- Carries the feet of a blower on top of the air box that it feeds.
- Datum: the box's top face, midway between its front and back plates. These plates are 1.5 mm thick, 457 mm over their outer faces, and their top edges are level with the datum. The thin sheet between them should not carry the blower.
- The undersides of the feet are 30 mm above the datum. Their M5 screws come from above, in two pairs: 41 mm forward and 151 mm back, with 30 mm from left to right within each pair.
- The blower weighs about 13 kg: motor 5.3, wheel and inlet ring 1.5, sheet metal 5.9. Its weight acts near mid-span. Its mouth is held separately.
- It turns at up to 28 revolutions a second, and its support must not resonate there.
- Contaminated air all round; no access from below once the box is built.
- Yearly need: 2,000.

Stiffness decides this part, because the blower shakes it at up to 28 Hz.

I fold an upside-down channel from 1.5 mm 304, 60 mm wide, 30 mm high and 457 mm long. It reaches over both plates, so its ends stand on their edges and the thin top sheet is spared. It is welded down.

Taken as simply supported with all 130 N at mid-span, the bending moment is 130 x 457 / 4 = 14.9 N·m. The channel's section modulus is about 710 mm³, so the stress is only 21 MPa. It sags about 0.09 mm, which puts its natural frequency near 54 Hz, almost twice the running speed. The real figure also depends on the feet and is to be tested.

The 60 mm width takes both rows of screws, 30 mm apart, and keeps their nuts clear of the bends. The nuts are clinched in before welding, since nobody can hold a loose nut under the beam afterwards.

The part in OpenSCAD (millimetres):

```openscad
// Blower beam. Spans the plenum from plate to plate, and carries the scroll's feet
// Drawn where it sits in the machine: the brief's datum is at x = -285, z = 995, and the beam's middle at y = -480
// x points to the back, y to the left and z up

$fn = 96;

T = 1.5;
STEP_Z = 995;
SUPPLY = [457, 1219, 78];
SUPPLY_X = -285;
BLOWER_AT = [-150, -350, 1225];
SCROLL_W = 160;
SCROLL_LOW = -200;
BLOWER_BEAM_Y = -480;
BLOWER_BEAM_W = 60;
SCROLL_SCREW_X = [for (k = [1, -1]) BLOWER_AT[0] - SCROLL_W / 2 + k * (SCROLL_W / 2 + 16)];
CLINCH_M5 = 6.4;
eps = 0.01;

top = BLOWER_AT[2] + SCROLL_LOW;

// An upright rectangle, centred on x = 0, with its two upper corners rounded
module arch(width, low, high, r) {
    hull() {
        translate([-width / 2, low])
            square([width, high - r - low]);
        for (k = [1, -1])
            translate([k * (width / 2 - r), high - r])
                circle(r);
    }
}

// Bent sheet, open at the bottom, with an inside radius of t
module channel(width, low, high, t) {
    difference() {
        arch(width, low, high, 2 * t);
        arch(width - 2 * t, low - eps, high - t, t);
    }
}

module holes(d, places, reach = 6) {
    for (p = places)
        translate(p)
            cylinder(d = d, h = 2 * reach, center = true);
}

difference() {
    translate([SUPPLY_X - SUPPLY[0] / 2, BLOWER_BEAM_Y, 0])
        rotate([90, 0, 90])
            linear_extrude(SUPPLY[0])
                channel(BLOWER_BEAM_W, STEP_Z, top, T);
    holes(CLINCH_M5, [for (x = SCROLL_SCREW_X, k = [1, -1]) [x, BLOWER_BEAM_Y + k * 15, top]]);
}
```
